This screw clamps a small rotary table at its set angle. Radii count from the table's axis.

- It runs in an M5 thread in the iron base, from 34 to 52 mm radius.
- It presses on a loose pad, whose outer end lies at 36.5 mm when new and up to 2 mm further in when worn.
- Push on the pad: 1,250 N.
- The turning table overhangs the screw. Its edge is at 51 mm radius and its underside 4.3 mm above the screw's axis.
- The user tightens it many times a day, with a spanner or a screwdriver, without hitting the table.
- Coolant and chips.
- Needed: 1,500 a year.

A head large enough to grip reaches further from its axis than the 4.3 mm under the table, so it has to stay outside the table's edge. The threaded shank is therefore 23 mm long. The head starts at 59.5 mm radius, and still clears the edge by more than 6 mm when the pad is worn.

For 1,250 N an M5 screw needs about 0.2 x 1,250 N x 5 mm = 1.25 N m. That is an easy pull on a spanner, so the head is a 10 mm hexagon, 13 mm long, with a 1 mm slot across its end.

The 3.9 mm relief under the head lies outside the base's thread, so it carries only the tightening torque, at about 107 MPa in shear. Free-cutting steel carries that.

It is turned from hexagon bar, so the flats need no milling. Chamfers at both ends of the head take off the sharp corners, and zinc keeps off rust.

The model, in FreeCAD:

```python
"""Lock screw. z = 0 is the underside of the head, at 59.5 mm radius with a new pad; z points away from the table's axis."""

import math

import FreeCAD as App
import Part
from FreeCAD import Vector

EDGE = 0.5  # broken edges
PITCH = {4: 0.7, 5: 0.8, 6: 1, 8: 1.25, 14: 1}  # ISO metric threads; M14 is fine
RELIEF_W = 2  # thread reliefs
LOCK_AF = 10
LOCK_HEAD = 13
LOCK_L = 23
LOCK_CHAMFER_R, LOCK_EDGE, DRIVER_W, DRIVER_DEPTH = 4.8, 1, 1, 2


def rim(part, d, z):
    """The circular edge of that diameter at that height."""
    return [e for e in part.Edges if isinstance(e.Curve, Part.Circle) and abs(2 * e.Curve.Radius - d) < 1e-3 and abs(e.Curve.Center.z - z) < 1e-3]


def disc(d, z0, z1):
    """A turned or bored diameter between two heights."""
    return Part.makeCylinder(d / 2, z1 - z0, Vector(0, 0, z0))


def relief(d):
    return round(d - 1.4 * PITCH[d], 1)


corner_r = LOCK_AF / 2 / math.cos(math.radians(30))
corners = [Vector(corner_r * math.cos(math.radians(60 * i)), corner_r * math.sin(math.radians(60 * i)), 0) for i in range(6)]
hexagon = Part.Face(Part.makePolygon(corners + corners[:1]))
head = hexagon.extrude(Vector(0, 0, LOCK_HEAD))

r = LOCK_CHAMFER_R
profile = Part.makePolygon([
    Vector(0, 0, 0),
    Vector(r, 0, 0),
    Vector(r + LOCK_EDGE, 0, LOCK_EDGE),
    Vector(r + LOCK_EDGE, 0, LOCK_HEAD - LOCK_EDGE),
    Vector(r, 0, LOCK_HEAD),
    Vector(0, 0, LOCK_HEAD),
    Vector(0, 0, 0),
])
head = head.common(Part.Face(profile).revolve(Vector(0, 0, 0), Vector(0, 0, 1), 360))

neck = disc(relief(5), -RELIEF_W, 0)
thread = disc(5, -LOCK_L, -RELIEF_W)
thread = thread.makeChamfer(EDGE, rim(thread, 5, -LOCK_L))
screw = head.multiFuse([neck, thread]).removeSplitter()

driver = Part.makeBox(2 * LOCK_AF, DRIVER_W, 2 * DRIVER_DEPTH, Vector(-LOCK_AF, -DRIVER_W / 2, LOCK_HEAD - DRIVER_DEPTH))
screw = screw.cut(driver)

result = screw
Part.show(result)
```
